Between a robot's motor and the gear case in the grain below stands a hollow leg. Datum: the motor's axis, x outboard, z up from the output shaft. The case's flat top, 62 x 70, is at z 33, with M5 threads at (±26,±30). Inside turn a gear shaft in two 32 mm bearings, at z 27 to 36 (mostly in the case, with a 0.3 shim on top) and 51 to 60, and a 39 mm carrier at z 65.5 to 72.5; a fixed ring gear, 49.5 across, lies at z 71.5 to 80.8. A plastic hull floor 3 thick rests at z 75; its opening clears the leg's raised face by 0.5 all round, and a rubber seal squeezed to 2 lies between floor and beam. A beam 6 thick, bored 59.3, lies on the leg at z 80, with M5 bolts at (-51,±8) and a 4 mm dowel at (-61,0). The motor sits on the beam: pilot 50 x 5, M5 bolts on a 70 mm circle, and a 53 x 2.5 O-ring needing 2 mm. A jam bends the top with 49 N m about y. The motor's heat must flow down. 600 a year.

Bearing seats, gear seat and motor pilot must share one axis, and heat must flow through, so the leg is milled from a 6061 block in two set-ups.

The column is 64 x 84. A gusset reaches 71 inboard at the top, so the beam's bolts get a long lever. If those two alone take the 49 N m, about the raised face's outer tip 90 mm away, each holds 49 / 0.09 / 2 = 272 N. A jam the other way tips the leg about the raised face's inner end, only 15 mm from them, so there the motor's bolts must hold: the outer one, 101 mm away, would take 49 / 0.101 = 485 N alone.

A raised face goes through the hull floor to z 80, so bolts clamp metal on metal and no plastic creeps under them. Round it the top at z 75 is an unbroken land for the hull. A 59 mm spigot centres the beam; its step at z 84 leaves the O-ring 2 mm.

The bore steps from 49.5 for the ring gear to 50 for the pilot, so the ring passes the pilot's seat freely. Open flutes at the corners let a key reach the case screws on a 6 mm foot.

CAD program (CadQuery, mm):

```python
"""Leg. Its top is an unbroken land, 2 wide at least, all round the hull floor's opening."""

import math
import cadquery as cq

AXLE_Z = 100
LEFT, RIGHT = -1, 1
SIDES = (LEFT, RIGHT)
CASE_TOP = 33
PINION_HOLE = 28
FLOAT_SHIM = 0.3
RING_D = 49.5
RING_W = 9.3
RING_Z = 71.5
RING_TOP = RING_Z + RING_W
INPUT_BEARING_D = 32
INPUT_BEARING_W = 9
INPUT_BEARING_Z = (27, 51)
SPACER_Z = INPUT_BEARING_Z[0] + INPUT_BEARING_W
LOWER_SEAT_Z = SPACER_Z + FLOAT_SHIM
UPPER_SEAT_Z = INPUT_BEARING_Z[1] - 0.3
LEG_X, LEG_Y, LEG_CORNER, LEG_TOP, LEG_FOOT = 32, 42, 3, 75, 6
GUSSET_Y, GUSSET_X, GUSSET_KNEE, GUSSET_TIP, GUSSET_EDGE, GUSSET_HEEL, FLUTE_R, CASE_SCREW = 16, 50, 52, 71, 2.5, 4, 5.5, (26, 30)
LEG_RIB_Y, LEG_RIB_X, LEG_FILLET, SPIGOT_D, CARRIER_ROOM_D, CARRIER_ROOM_Z = 13, 43, 6.5, 59, 42, 63
MOTOR_BOLT_R = 35
BEAM_BOLT = (-51, 8)
LEG_PIN_X = -61
LEG_PIN_D = 4
LEG_PIN_DEEP = 6
PLATFORM_HALF = 30.5
PLATFORM_CORNER = 9
PLATFORM_TAIL = (-66, 13)
LEG_SEAL_GAP = 2
WALL = 3
ARM_UNDER_Z = AXLE_Z + LEG_TOP
BEAM_Z = ARM_UNDER_Z + WALL + LEG_SEAL_GAP
BEAM_T = 6
MOTOR_Z = BEAM_Z + BEAM_T
O_RING_D = 53
O_RING_GLAND = 2
MOTOR_PILOT_D = 50
PLATFORM_TOP, SPIGOT_TOP, O_RING_Z = BEAM_Z - AXLE_Z, MOTOR_Z - AXLE_Z - 0.3, MOTOR_Z - AXLE_Z - O_RING_GLAND
TAP_DRILL = {3: 2.5, 4: 3.3, 5: 4.2}
CLEARANCE = {3: 3.4, 4: 4.5, 5: 5.5}
MOTOR_THREAD = (14.5, 17.5)
BEAM_THREAD = (15.5, 18.5)
LEAD_IN = 0.5


def tan(degrees):
    return math.tan(math.radians(degrees))


def polar(radius, degrees):
    return radius * math.cos(math.radians(degrees)), radius * math.sin(math.radians(degrees))


def four(x, y):
    return [(a * x, b * y) for a in SIDES for b in SIDES]


def revolved(*points):
    """A half section (radius, height), revolved about z."""
    return cq.Workplane("XZ").polyline(points).close().revolve(360, (0, 0, 0), (0, 1, 0))


def tapped_hole(size, thread, depth):
    """The room of a blind metric thread and its drill, from z = 0 downward."""
    core = TAP_DRILL[size] / 2
    return revolved((0, 0), (size / 2, 0), (size / 2, -thread), (core, -thread), (core, -depth), (0, -depth - core * tan(20)))


def reamed_hole(diameter, depth):
    """The room of a blind reamed hole and its drill, from z = 0 downward."""
    r, core = diameter / 2, diameter / 2 - 0.1
    return revolved((0, 0), (r, 0), (r, -depth), (core, -depth), (core, -depth - 1), (0, -depth - 1 - core * tan(20)))


def ring(corners, z=0, inset=0):
    """A closed outline through anticlockwise corners (x, y, radius), its edges moved in by inset."""
    count = len(corners)
    points = [cq.Vector(x, y, z) for x, y, _ in corners]
    ways = [(points[(k + 1) % count] - points[k]).normalized() for k in range(count)]
    bends = []
    for k, (_, _, radius) in enumerate(corners):
        before, after = ways[k - 1], ways[k]
        turn = before.cross(after).z
        corner = points[k] + (after - before) * (inset / turn)
        radius = radius and max(radius - math.copysign(1, turn) * inset, 0.6 * radius)
        half = before.getAngle(after) / 2
        middle = corner + (after - before).normalized() * (radius * (1 / math.cos(half) - 1))
        reach = radius * math.tan(half)
        bends.append((corner - before * reach, middle, corner + after * reach, radius))
    edges = []
    for k, (start, middle, end, radius) in enumerate(bends):
        if radius:
            edges.append(cq.Edge.makeThreePointArc(start, middle, end))
        edges.append(cq.Edge.makeLine(end, bends[(k + 1) % count][0]))
    return cq.Wire.assembleEdges(edges)


def plate(outline, height):
    return cq.Workplane("XY").newObject([outline]).toPending().extrude(height)


def leg_bolts():
    """The tapped holes in a leg's top, from its axis: four for the motor, two for the beam."""
    return [polar(MOTOR_BOLT_R, a) for a in (0, 90, 180, 270)], [(BEAM_BOLT[0], way * BEAM_BOLT[1]) for way in SIDES]


def leg_platform():
    """The outline of the raised face round a leg's bolts. It reaches through hull floor and seal to the beam, so that metal is clamped on metal and the motor's heat flows out."""
    tip, (end, width) = PLATFORM_HALF * math.sqrt(2), PLATFORM_TAIL
    half = [(0, tip, PLATFORM_CORNER), (width - tip, width, LEG_FILLET), (end, width, LEG_CORNER)]
    return [(tip, 0, PLATFORM_CORNER), *half, *((x, -y, r) for x, y, r in half[::-1])]


def leg_plan():
    """The leg's outline from above: column, gusset and outer rib."""
    half = [(LEG_RIB_X, LEG_RIB_Y, LEG_CORNER - 1), (LEG_X, LEG_RIB_Y, LEG_FILLET), (LEG_X, LEG_Y, LEG_CORNER), (-LEG_X, LEG_Y, LEG_CORNER), (-LEG_X, GUSSET_Y, LEG_FILLET), (-GUSSET_TIP, GUSSET_Y, 0)]
    return [*half, *((x, -y, r) for x, y, r in half[::-1])]


def under_gusset(y=0, inset=0):
    """The outline of the room under the gusset, seen along y."""
    reach = GUSSET_TIP - GUSSET_X + 4
    corners = [(-GUSSET_X - reach, CASE_TOP - 5, 0), (GUSSET_HEEL + 5 - GUSSET_X, CASE_TOP - 5, 0), (-GUSSET_X, CASE_TOP + GUSSET_HEEL, 0), (-GUSSET_X, GUSSET_KNEE, LEG_FILLET), (-GUSSET_X - reach, GUSSET_KNEE + reach, 0)]
    return ring(corners, -y, inset).rotate(cq.Vector(0, 0, 0), cq.Vector(1, 0, 0), 90)


top, seat, neck, flat = SPIGOT_TOP, INPUT_BEARING_D / 2, PINION_HOLE / 2, GUSSET_Y - GUSSET_EDGE
flare = [(-GUSSET_Y - 1, -GUSSET_EDGE - 1), (-flat, 0), (flat, 0), (GUSSET_Y + 1, -GUSSET_EDGE - 1)]
bore = [(seat + LEAD_IN, CASE_TOP), (seat, CASE_TOP + LEAD_IN), (seat, LOWER_SEAT_Z), (neck, LOWER_SEAT_Z), (neck, UPPER_SEAT_Z), (seat, UPPER_SEAT_Z), (seat, CARRIER_ROOM_Z - LEAD_IN), (seat + LEAD_IN, CARRIER_ROOM_Z)]
bore += [(CARRIER_ROOM_D / 2, CARRIER_ROOM_Z), (CARRIER_ROOM_D / 2, RING_Z), (RING_D / 2, RING_Z), (RING_D / 2, RING_TOP)]
bore += [(MOTOR_PILOT_D / 2, RING_TOP), (MOTOR_PILOT_D / 2, top - LEAD_IN), (MOTOR_PILOT_D / 2 + LEAD_IN, top)]

leg = plate(ring(leg_plan(), CASE_TOP), LEG_TOP - CASE_TOP)
leg = leg.cut(cq.Workplane(obj=cq.Solid.makeLoft([under_gusset(y, inset) for y, inset in flare], True)))
leg = leg.union(plate(ring(leg_platform(), LEG_TOP), PLATFORM_TOP - LEG_TOP))
spigot = [(SPIGOT_D / 2, LEG_TOP), (SPIGOT_D / 2, O_RING_Z - LEAD_IN), (SPIGOT_D / 2 - LEAD_IN, O_RING_Z), (O_RING_D / 2, O_RING_Z), (O_RING_D / 2, top)]
leg = leg.union(revolved((0, LEG_TOP), *spigot, (0, top)))  # with the seat of a 53 x 2.5 O-ring
leg = leg.cut(revolved((0, CASE_TOP), *bore, (0, top)))  # seats of two 6002 bearings, of the ring gear and of the motor's pilot, all H7
leg = leg.cut(
    cq.Workplane("XY", origin=(0, 0, CASE_TOP + LEG_FOOT))
    .pushPoints(four(CASE_SCREW[0] + 10, CASE_SCREW[1]))
    .slot2D(20 + 2 * FLUTE_R, 2 * FLUTE_R)
    .extrude(LEG_TOP)
)
leg = leg.cut(
    cq.Workplane("XY", origin=(0, 0, CASE_TOP))
    .pushPoints(four(*CASE_SCREW))
    .circle(CLEARANCE[5] / 2)
    .extrude(LEG_FOOT)
)
for bolts, thread in zip(leg_bolts(), (MOTOR_THREAD, BEAM_THREAD)):
    for x, y in bolts:
        leg = leg.cut(tapped_hole(5, *thread).translate((x, y, PLATFORM_TOP)))
leg = leg.cut(reamed_hole(LEG_PIN_D, LEG_PIN_DEEP).translate((LEG_PIN_X, 0, PLATFORM_TOP)))

result = leg
```
